A sterile guide tool is clipped onto a draped robot arm for each operation. It needs a permanent seat on the arm that brings it back to the same place. Datum: axis and top face.

- Below: an insulating spacer, 12 mm under the top face, with a centring spigot 24.94 mm across and 4 mm high.
- Four M6 button-head screws hold it down, on a 50 mm circle, 45° from the dowel. Each stands in an insulating bush: sleeve 9 mm, collar 13 x 3 mm; the head is 10.5 x 3.3 mm. Keep 2.5 mm of air between heads and any tool metal.
- Above: the sterile adapter, with a 25 mm bore 10 mm deep, a slot for a 6 mm dowel at 25 mm radius, 7 mm deep, and an M6 knob of stainless 420, 20 mm out on the opposite side, reaching 10 mm below the top face and pulling with 3,300 N.
- 100 N acts on the guide, 169 mm above.
- Changed daily; 60 a year.

Daily changes wear the seat, so it is stainless 304, turned in one piece: a disc 71 mm across and 12 mm thick with a spigot on top.

The spigot is 24.98 mm across, which leaves 0.02 mm in the adapter's bore, and 9 mm high, so the adapter lands on the flat face and not on the bore's floor. That wide face resists the 17 N·m from the guide. A 5.98 mm hole, 8 mm deep, grips a pressed dowel that sets the angle. In a bare 304 thread, a stainless knob tightened daily can gall and seize. So the knob turns in an M6 wire thread insert of phosphor bronze, 9 mm long. The tapped hole for it is 7.3 mm across the thread and goes right through the 12 mm disc. The insert is set 0.5 mm under the top face, so the adapter still lands on the disc, and the knob reaches through its whole length. The insert's tang is broken off and taken out before the disc goes onto the spacer.

A 25 mm recess underneath centres the disc on the spacer. The four screw holes are 9.1 mm, with pockets 16 mm wide and 9 mm deep. The heads then end 2.7 mm below the adapter and have as much air at their sides. A 3 mm floor remains under each collar.

CAD program (build123d, mm):

```python
"""Tool base. Stays on the arm, inside the drape. The sterile adapter goes onto its spigot and dowel, metal to metal, and the knob draws it down. Z runs up from the arm's flange, under the spacer: the disc's top face is at z = 20."""

from build123d import *

PIN_PRESS = 0.02  # a pressed dowel of the tool is this much over its hole
LEAD_IN = 0.5
FLANGE_PCD = 50
FLANGE_PIN_D = 6
SPACER_T = 8
SPACER_BORE = 16
SPACER_SPIGOT_L = 4
TOOL_BASE_D = 71
TOOL_BASE_T = 12
ADAPTER_Z = SPACER_T + TOOL_BASE_T
TOOL_SPIGOT_D = 25
TOOL_BASE_GRIP = 3
ADAPTER_RECESS_L = 10
TOOL_PIN_DEPTH = 8
INSULATOR_HOLE = 9.1
INSULATOR_ROOM_D = 16
TOOL_PLAY = 0.02  # of the adapter on the spigot: it is put on by hand
KNOB_X = -20
KNOB_INSERT_D = 7.3  # across the thread for the knob's M6 wire insert: phosphor bronze, 9 long, set 0.5 under the top face
DOWN = (Align.CENTER, Align.CENTER, Align.MAX)


def half_section(*corners):
    """The half section of a round piece, from corners (diameter, z) or (diameter, z, chamfer)."""
    points, spots = [], [Vector(c[0] / 2, 0, c[1]) for c in corners]
    for k, (corner, spot) in enumerate(zip(corners, spots)):
        neighbours = (spots[k - 1], spots[(k + 1) % len(spots)])
        points += [spot + (n - spot).normalized() * corner[2] for n in neighbours] if len(corner) > 2 else [spot]
    return Face(Wire.make_polygon(points))


def around(radius, angles, z=0.0):
    """Places on a circle, with x pointing outward."""
    return [Rot(0, 0, angle) * Pos(radius, 0, z) for angle in angles]


def evenly(count, first=0.0):
    return [first + 360 * k / count for k in range(count)]


def drill(places, diameter, depth):
    with Locations(*places):
        Cylinder(diameter / 2, depth, align=DOWN, mode=Mode.SUBTRACT)


def flange_spots(z):
    return around(FLANGE_PCD / 2, evenly(4, 45), z)


def flange_pin_spots(z):
    return around(FLANGE_PCD / 2, (0,), z)


spigot, floor, top = TOOL_SPIGOT_D - TOOL_PLAY, SPACER_T + SPACER_SPIGOT_L + 0.5, ADAPTER_Z + ADAPTER_RECESS_L - 1
with BuildPart() as part:
    revolve(half_section((SPACER_BORE, floor), (TOOL_SPIGOT_D, floor), (TOOL_SPIGOT_D, SPACER_T, LEAD_IN), (TOOL_BASE_D, SPACER_T, LEAD_IN), (TOOL_BASE_D, ADAPTER_Z, 1), (spigot, ADAPTER_Z),
                         (spigot, top, LEAD_IN), (SPACER_BORE, top)), Axis.Z)
    drill(flange_spots(ADAPTER_Z), INSULATOR_HOLE, TOOL_BASE_T)
    drill(flange_spots(ADAPTER_Z), INSULATOR_ROOM_D, TOOL_BASE_T - TOOL_BASE_GRIP)
    drill(flange_pin_spots(ADAPTER_Z), FLANGE_PIN_D - PIN_PRESS, TOOL_PIN_DEPTH)
    drill([Pos(KNOB_X, 0, ADAPTER_Z)], KNOB_INSERT_D, TOOL_BASE_T)

result = part.part
```
